This shaft carries the rotor of a 650 W servo motor. Positions are from the mounting face, positive to the rear.

- Output: 16 h6, tip at −40 mm, for a 5 × 5 × 30 key flush with the tip, and an M5 thread 8 mm deep.
- Front bearing 20 × 47 × 14 from 4 to 18 mm, held both ways; a 20 × 1.2 circlip may stand before it. A cover there has a 20.5 mm hole.
- Rotor cores (bore 20.02 mm) and aluminium end rings (bore 20.00 mm) from 24.8 to 89.2 mm, pushed on from the rear. They must stay tight at 120 °C.
- Rear bearing 12 × 32 × 10 from 97 to 107 mm.
- Encoder: 1:10 taper, 9 mm at 108 mm, drawn on by an M3 screw; room to 115 mm.
- Loads: 392 N sideways at −35 mm, 147 N thrust either way, 7.16 N m, 5000 rpm.
- 20,000 a year.

The side load stresses the shaft most where the 16 mm output end meets the 20 mm bearing seat, at −2 mm: 392 × 33 / 402 = 32 MPa. Peak torque adds 9 MPa of shear. C45 carries that with ample room for the step's notch effect, so no alloy steel is needed.

It is turned from both ends, milled for the key and ground on its seats. A 25 mm collar between 18 and 24.8 mm stops the front bearing on one side and the rotor's front ring on the other. A 19 mm groove takes the circlip.

The rotor seat is 20.06 mm: 0.04 mm tight in the steel cores and 0.06 mm in the aluminium rings, which loosen as they warm. Behind it the shaft drops to 16 mm, then 12.01 mm for the rear bearing, so every piece from the rear slides freely up to its own diameter.

The keyway is 3 mm deep and open at the tip. The rear end is tapped M3 inside the taper.

The part in CadQuery (millimetres):

```python
"""Shaft."""

import math
import cadquery as cq

LEAD_IN = 0.5
PITCH = {2: 0.4, 2.5: 0.45, 3: 0.5, 4: 0.7, 5: 0.8}
FRONT_BEARING, FRONT_BEARING_Z = (20, 47, 14, 28.6), 4  # 6204
REAR_BEARING, REAR_BEARING_Z = (12, 32, 10, 18.4), 97  # 6201
CIRCLIP_GROOVE_D = 19
CIRCLIP_GROOVE_W = 1.3
LAYERS = 116
LAYER_T = 0.5
STACK_Z, STACK_L = 28, LAYERS * LAYER_T
STACK_END = STACK_Z + STACK_L
SHAFT_D, TIP_Z, SHOULDER_Z = 16, -40, -2
KEY_W, KEY_L, KEY_FIT, KEYWAY_DEPTH, END_THREAD = 5, 30, 0.03, 3, 8  # keyway P9
COLLAR_D, JOURNAL_FIT, CORE_FIT, CENTRE_D = 25, 0.01, 0.06, 3.6  # the rotor's seat is 20 x6, so that its aluminium rings stay tight when hot
TAPER_D, TAPER_Z, SHAFT_END_Z, TAPER, TAPER_THREAD = 9, 108, 115, 1 / 10, 8.5  # the encoder's 1:10 taper, tapped M3
ROTOR_BORE = 20
MAGNET_PLAY = 0.2  # each core is so much longer than its magnets, which go in between the two rings
ROTOR_Z = STACK_Z - MAGNET_PLAY
ROTOR_END = STACK_END + MAGNET_PLAY
BALANCE_T = 3


def section(*corners):
    """The half section of a round piece, as (radius, z)."""
    return cq.Workplane("XZ").polyline(corners).close()


def drill_depth(size, thread):
    return thread + 2.5 * PITCH[size]


def tapped(size, thread):
    """A blind tapped hole down from z = 0, with the tap drill and its point."""
    core, depth = (size - PITCH[size]) / 2, drill_depth(size, thread)
    return section((0, 0), (size / 2, 0), (size / 2, -thread), (core, -thread), (core, -depth), (0, -depth - 0.36 * core)).revolve()


def shaft_steps():
    """Diameter and rear end of each step, from the tip."""
    return [(SHAFT_D, SHOULDER_Z), (FRONT_BEARING[0] + JOURNAL_FIT, FRONT_BEARING_Z + FRONT_BEARING[2]), (COLLAR_D, ROTOR_Z - BALANCE_T),
            (ROTOR_BORE + CORE_FIT, ROTOR_END + BALANCE_T + 1), (SHAFT_D, REAR_BEARING_Z),
            (REAR_BEARING[0] + JOURNAL_FIT, TAPER_Z)]


def stepped(start, steps, edge):
    """The half section of a stepped shaft, every outer corner chamfered."""
    corners, sizes = [(0, start)], [0, *(d for d, _ in steps), 0]
    for before, (d, end), after in zip(sizes, steps, sizes[2:]):
        corners += [(d / 2 - edge, start), (d / 2, start + edge)] if d > before else [(d / 2, start)]
        corners += [(d / 2, end - edge), (d / 2 - edge, end)] if d > after else [(d / 2, end)]
        start = end
    return corners


def taper(depth):
    """Radius and depth of a point on the encoder's taper."""
    return (TAPER_D - TAPER * (depth - TAPER_Z)) / 2, depth


def taper_nose():
    tip, z = taper(SHAFT_END_Z - LEAD_IN)
    return [taper(TAPER_Z), (tip, z), (tip - LEAD_IN, SHAFT_END_Z), (0, SHAFT_END_Z)]


def key_outline(plane, width):
    return (
        plane.moveTo(-width / 2, 0)
        .lineTo(width / 2, 0)
        .lineTo(width / 2, KEY_L - width / 2)
        .threePointArc((0, KEY_L), (-width / 2, KEY_L - width / 2))
        .close()
    )


groove = (
    cq.Workplane("XY", origin=(0, 0, FRONT_BEARING_Z - CIRCLIP_GROOVE_W))
    .circle(COLLAR_D / 2)
    .circle(CIRCLIP_GROOVE_D / 2)
    .extrude(CIRCLIP_GROOVE_W)
)
keyway = key_outline(cq.Workplane("XZ", origin=(0, SHAFT_D / 2, TIP_Z)), KEY_W - KEY_FIT).extrude(KEYWAY_DEPTH)

result = (
    section(*stepped(TIP_Z, shaft_steps(), LEAD_IN), *taper_nose())
    .revolve()
    .cut(groove)
    .cut(tapped(5, END_THREAD).rotate((0, 0, 0), (1, 0, 0), 180).translate((0, 0, TIP_Z)))
    .cut(section((0, TIP_Z), (3, TIP_Z), (0, TIP_Z + 3)).revolve())
    .cut(keyway)
    .cut(tapped(3, TAPER_THREAD).translate((0, 0, SHAFT_END_Z)))
    .cut(section((0, SHAFT_END_Z), (CENTRE_D / 2, SHAFT_END_Z), (0, SHAFT_END_Z - CENTRE_D / 2 * math.sqrt(3))).revolve())
)
```
